Design the piece that locks a duplex roller chain in the head of a wrench. It swings on a coiled pin, 5 mm nominal and up to 5.35 mm, between cheeks 24.5 mm apart. From that pin's axis, the pair of rollers to be held lies 22.0 mm away, with the chain running at 53.5° to that line. The rollers are 6.35 mm in diameter, in strands 10.24 mm apart, with 5.72 mm between each strand's inner plates. The push along the line is 8.4 kN. Fixed fingers 16.1 mm apart flank the chain end. Two 3 mm studs, 7.7 mm from the axis and 30° from the line on the jaw's side, reach 4.2 mm in from the cheeks and must end the lift at 23°. A torsion spring on the pin, 7.7 mm across and 5.3 mm long, gives 55 to 84 N·mm. Against this spring alone, a thumb must lift the pawl with under 10 N, and the rollers must then come free. 20,000 a year.

The load runs straight from rollers to pin, so the pawl is a strut with two noses, each 3.8 mm wide to enter between the inner plates with almost 1 mm to spare per side. Bevels of 0.7 mm over the last 2 mm steer them in. The seats have a 3.25 mm radius, just over the roller's, and are only 0.6 mm deep so that a lifted pawl cannot hook a roller. The price is a mean seat pressure near 450 MPa, which calls for hardened 42CrMo4.

It is investment cast, with a slide forming the 6.4 mm slot that takes the spring and clears the chain's middle plates. Only the 5.5 mm bore is drilled. The thumb lug, 12 mm out, bridges the two halves; at 84 N·mm it needs 7 N. Ears 6 mm from the pin meet the studs, and the 23.9 mm wide hub keeps the pawl centred and its pin loaded close to the cheeks.

The part in CadQuery (millimetres):

```python
"""Pawl."""

from math import acos, atan2, cos, degrees, radians, sin
import cadquery as cq


def polar(length, angle):
    return cq.Vector(length * cos(radians(angle)), length * sin(radians(angle)))


def heading(vector):
    return degrees(atan2(vector.y, vector.x))


STRANDS = 10.24
PLATE_DEPTH = 8.2
PAWL_AT = cq.Vector(-2, 11.5)
GAP = 24.5
KNEE = cq.Vector(-23, 5)
LIP_WAY = 114
PAWL_PIN_D = 5
PIVOT_PLAY = 0.5
BOSS_L = GAP - 0.6
JAW_L = 50
PAWL_R, PAWL_CORNER, NOSE_W, NOSE_H = 4.2, 0.6, 3.8, 7.6
PAWL_W, PAWL_SLOT = STRANDS + NOSE_W, STRANDS - NOSE_W
SEAT_UP, SEAT_R, SEAT_DEPTH = 10.5, 3.25, 0.6  # the seat lies so far up the lip, and is too shallow to hook a roller when lifted
SEAT_AT = KNEE + polar(SEAT_UP, LIP_WAY) + polar(PLATE_DEPTH / 2, LIP_WAY - 90)
STRUT = SEAT_AT - PAWL_AT
NOSE_L = STRUT.Length - SEAT_R + SEAT_DEPTH
LEAD, LEAD_L = 0.7, 2  # bevels on both sides steer each nose in between the chain's inner plates
THUMB_L, THUMB_R, THUMB_WAY, BRIDGE, BRIDGE_WAY = 12, 2.5, 80, 4.3, 70
EAR_L = 6
EAR_R = 1.2
EAR_WAY = 238


def horn(radius, tip, tip_radius, width):
    """A round hub, drawn out along its tangents to a smaller round."""
    way = heading(tip)
    spread = degrees(acos((radius - tip_radius) / tip.Length))
    left, right = way + spread, way - spread
    start, end = polar(radius, right), polar(radius, left)
    tip_start, tip_end = tip + polar(tip_radius, right), tip + polar(tip_radius, left)
    return (
        cq.Workplane("XY", origin=(0, 0, -width / 2))
        .moveTo(start.x, start.y)
        .lineTo(tip_start.x, tip_start.y)
        .threePointArc(tip + polar(tip_radius, way), tip_end)
        .lineTo(end.x, end.y)
        .threePointArc(polar(radius, way + 180), start)
        .close()
        .extrude(width)
    )


def pawl_slot():
    """Room between the noses for the spring and the chain's middle plates."""
    return (
        cq.Workplane("XY")
        .box(JAW_L, 2 * JAW_L, PAWL_SLOT)
        .translate((-JAW_L / 2, 0, 0))
        .faces(">X")
        .edges()
        .fillet(PAWL_CORNER)
        .rotate((0, 0, 0), (0, 0, 1), BRIDGE_WAY)
        .translate(polar(BRIDGE, BRIDGE_WAY))
    )


def pawl_casting():
    """The loop's pull wedges a pair of rollers between the seats and the head's lip, so the pawl is pressed along its length onto its pin."""
    plan = (
        cq.Sketch()
        .polygon([(0, -PAWL_R), (NOSE_L, -NOSE_H / 2), (NOSE_L, NOSE_H / 2), (0, PAWL_R), (0, -PAWL_R)])
        .push([(STRUT.Length, 0)])
        .circle(SEAT_R, mode="s")
        .reset()
        .vertices(">X")
        .fillet(PAWL_CORNER)
    )
    nose = (
        cq.Workplane("XY", origin=(0, 0, -PAWL_W / 2))
        .placeSketch(plan)
        .extrude(PAWL_W)
        .rotate((0, 0, 0), (0, 0, 1), heading(STRUT))
    )
    # the inner corner between thumb and nose
    corner = polar(PAWL_R * 2**0.5, (heading(STRUT) + THUMB_WAY) / 2)
    casting = (
        nose.union(horn(PAWL_R, polar(THUMB_L, THUMB_WAY), THUMB_R, PAWL_W))
        .edges("|Z")
        .edges(cq.selectors.NearestToPointSelector(corner.toTuple()))
        .fillet(THUMB_R)
        .union(horn(PAWL_R, polar(EAR_L, EAR_WAY), EAR_R, BOSS_L))
        .cut(pawl_slot())
    )
    lead = (
        cq.Workplane("XZ", origin=(0, NOSE_H, 0))
        .polyline([(-LEAD_L, 0), (0, -LEAD), (0, LEAD)])
        .close()
        .extrude(2 * NOSE_H)
    )
    for side in (1, -1):
        for z in (PAWL_W, PAWL_SLOT):
            casting = casting.cut(
                lead.translate((NOSE_L, 0, side * z / 2)).rotate((0, 0, 0), (0, 0, 1), heading(STRUT))
            )
    return casting


pawl = pawl_casting().cut(
    cq.Workplane("XY", origin=(0, 0, -BOSS_L)).circle((PAWL_PIN_D + PIVOT_PLAY) / 2).extrude(2 * BOSS_L)
)

result = pawl
```
